Three planet gears in a greased reducer need a flat wall behind them, to stop them and their needle cages from wandering towards the motor. The wall lies in a 37.5 mm bore, between the end of the ring gear's teeth and a spigot 0.6 mm behind it, whose rim runs from 32.5 to 37.47 mm in diameter. The planets have 9 mm bores on an 11.25 mm radius, a 10 mm sun gear passes through the middle and an 18 mm clamp may turn as close as 0.3 mm behind the spigot's end; the gears are spur, so only light rubbing is expected, and 10,000 pieces are needed a year.

Only light rubbing acts on it, so a flat ring blanked from hardened spring steel strip is enough, and it needs no heat treatment afterwards.

At 0.5 mm thick it has 0.1 mm of play between teeth and spigot, so it lies loose and cannot be pinched. The outside is 37.3 mm, which drops into the bore with 0.1 mm a side and still overlaps the spigot's rim.

The 13 mm hole settles two things. It clears the sun by 1.5 mm all round, and its edge, at a radius of 6.5 mm, lies inside the planets' bores, which come in to 6.75 mm. The needle cages are therefore shut in all round.

CAD program (CadQuery, mm):

```python
"""Thrust washer."""

import cadquery as cq

SEAT_D = 37.5  # H7, just outside the ring's root circle
THRUST_D = SEAT_D - 0.2
THRUST_BORE = 13.0
THRUST_T = 0.5
d = THRUST_D
bore = THRUST_BORE
thickness = THRUST_T

ring = cq.Workplane("XY").circle(d / 2).circle(bore / 2).extrude(thickness)

result = ring
```
